This plate joins a steered, driven wheel to the corner of a robot chassis. Datum: steering axis and the plate's top face, 144.5 mm above the floor.

- Two 25.4 mm tubes lie below it, outer faces at x = −95.25 and y = −95.25. #10 bolt holes start at (−82.55, −82.55) and run along both tubes every 25.4 mm.
- A 60 mm bearing on the axis passes right through and must be held without play.
- Above: a bearing housing with a flange 66 mm square and 5 mm thick. Four M5 posts stand on it, on a 76.2 mm circle at 45°; their screws clamp it to this plate.
- Below: a 76 mm clamp ring lies close under the plate, with eight M3 screws on a 67 mm circle, first at 22.5°.
- At (−50.8, 0): a bush 10 mm across and 4 mm long, with a 14 × 2 mm flange. A shaft 14.7 mm across stands on it, 1 mm below the top face.
- At (12, 42.5): a 4.76 mm setting pin.
- Load: 350 N up on the axis and 385 N sideways at the floor.
- Indoor use; 600 a year. Keep it light.

The plate hangs from two edges, so bending sets its thickness. If one tube held it alone, the line through its six bolts would carry 55 + 29 = 84 N m. On the 134.5 mm of width left between the holes, 5 mm thick, that is 150 MPa, under two thirds of the yield of 6061-T6. Steel would weigh nearly three times as much.

It is laser-cut to 165.1 mm square, and the bearing and bush seats are bored afterwards. The setting pin's hole is reamed to 4.8 mm, as 0.04 mm of play is finer than the laser holds. The bearing seat is 59.98 mm, a 0.02 mm press.

The posts' screws are countersunk from below, because the clamp ring covers half of each head. The ring's own screws thread into the plate. The bush sits in a pocket 16 mm across and 3 mm deep, which lets the shaft's corners turn below the top face. Eleven 5.1 mm holes take the chassis bolts, so the load spreads along both tubes.

CAD program (CadQuery, mm):

```python
"""Mounting plate. The z axis is the steering axis; z = 0 is the plate's underside, so the brief's datum, the top face, is at z = 5."""

import math
import cadquery as cq

PLATE_T = 5
EDGE = 0.3
CLEARANCE = {3: 3.4, 4: 4.5, 5: 5.5}
COUNTERSINK = {3: 6.72, 5: 11.2}  # ISO 10642 heads
UNF10_CLEARANCE = 5.1
CRB3510 = (35, 60, 10, 60, 0, 45)  # crossed rollers: static moment 210 N m; the tread's grip gives 55, a 700 N knock 100
BEARING_PRESS = 0.02
MAIN_SEAT = CRB3510[1] - BEARING_PRESS
INCH_MODULE = 25.4 / 20
STEER_TEETH = 40
ENCODER_X = -INCH_MODULE * STEER_TEETH


def circle_of(count, diameter, start=0):
    """Points evenly spaced on a circle."""
    angles = [math.radians(start + 360 * k / count) for k in range(count)]
    return [(diameter / 2 * math.cos(a), diameter / 2 * math.sin(a)) for a in angles]


MOUNT_SIDE, MOUNT_CORNER, MOUNT_R = 165.1, -95.25, 2.5
CHASSIS_PITCH, CHASSIS_EDGE, CHASSIS_ROW = 25.4, 12.7, 6  # #10 bolts into 1 inch chassis tube
CHASSIS_LINE = MOUNT_CORNER + CHASSIS_EDGE
CHASSIS_HOLES = [(CHASSIS_LINE, CHASSIS_LINE + k * CHASSIS_PITCH) for k in range(CHASSIS_ROW - 1, 0, -1)]
CHASSIS_HOLES += [(CHASSIS_LINE + k * CHASSIS_PITCH, CHASSIS_LINE) for k in range(CHASSIS_ROW)]
STANDOFFS = circle_of(4, 76.2, 45)
ZERO_PIN, ZERO_PIN_D = (12, 42.5), 4.8  # a 3/16 inch pin through this plate and one below that steers with the wheel sets the wheel straight
BUSH_D = 10
BUSH_L = 4
BUSH_FLANGE = 2
BUSH_POCKET_D = 16
RETAINER_SCREWS = circle_of(8, 67, 22.5)


def mounting_plate_blank():
    return (
        cq.Workplane("XY", origin=(MOUNT_CORNER, MOUNT_CORNER, 0))
        .box(MOUNT_SIDE, MOUNT_SIDE, PLATE_T, centered=False)
        .edges("|Z")
        .fillet(MOUNT_R)
    )


# main bearing seat: a through bore with a lead-in at its top
plate = (
    mounting_plate_blank()
    .faces(">Z")
    .workplane(origin=(0, 0, 0))
    .hole(MAIN_SEAT)
    .faces(">Z")
    .edges(cq.selectors.RadiusNthSelector(-1))
    .chamfer(EDGE)
)

plate = (
    plate.faces(">Z")
    .workplane(origin=(0, 0, 0))
    .pushPoints(CHASSIS_HOLES)
    .hole(UNF10_CLEARANCE)
    .pushPoints(RETAINER_SCREWS)
    .hole(3)
    .pushPoints([ZERO_PIN])
    .hole(ZERO_PIN_D)
    .pushPoints([(ENCODER_X, 0)])
    .cboreHole(BUSH_D, BUSH_POCKET_D, PLATE_T - BUSH_L + BUSH_FLANGE)
)

# standoff screws, countersunk from the underside
plate = (
    plate.faces("<Z")
    .workplane(origin=(0, 0, 0))
    .pushPoints(STANDOFFS)
    .cskHole(CLEARANCE[5], COUNTERSINK[5], 90)
)

result = plate
```
